- Each guide rod of a small vertical slide needs a soft end stop at both ends. There are two rods, so four pieces in a product and 800 a year.
- The rods are hardened and ground, 8 mm across.
- The moving face is the end of a ball bush, 15 outside and 8 inside.
- The fixed shoulder is a sleeve at the bottom, 12 outside and 8.4 inside, and a flat block at the top.
- At its lowest working point the bush is 4 mm above the sleeve, and must not touch the stop there.
- The slide weighs 1.2 kg and moves at 20 mm/s. If a sensor fails, its drive presses on with up to 200 N, shared by both rods.
- The stop must stay in place on the rod without fastening.
- Dry, indoors, with light oil on the rods.

The blow itself is tiny: 1.2 kg at 20 mm/s carries 0.24 mJ. What counts is that the drive then leans on the stop, and that metal never meets metal. A plain washer of nitrile rubber does this, cut by laser from 3 mm sheet.

Three millimetres leave 1 mm free at the lowest working point. The outside is 14, a little less than the bush, so the washer stays within the face that presses it. The worst case is at the bottom, where the sleeve bears on only 58 mm²: 100 N there gives 1.7 MPa, for a rare fault.

The bore is 7.8 on an 8 mm rod. That grip holds the washer where it is pushed, so it needs no groove, glue or clip, and slides on at assembly. The rubber is nitrile because of the oil on the rods: natural rubber swells in it, and growth of only 2.6% would open the bore to 8 and end the grip.

CAD program (CadQuery, mm):

```python
"""Stop washer."""

import cadquery as cq

ROD_D = 8
STOP_WASHER = (14, 3)
WASHER_GRIP = 0.2

d = STOP_WASHER[0]
wall = (STOP_WASHER[0] - ROD_D + WASHER_GRIP) / 2
length = STOP_WASHER[1]

result = (
    cq.Workplane("XY")
    .circle(d / 2)
    .circle(d / 2 - wall)
    .extrude(length)
)
```
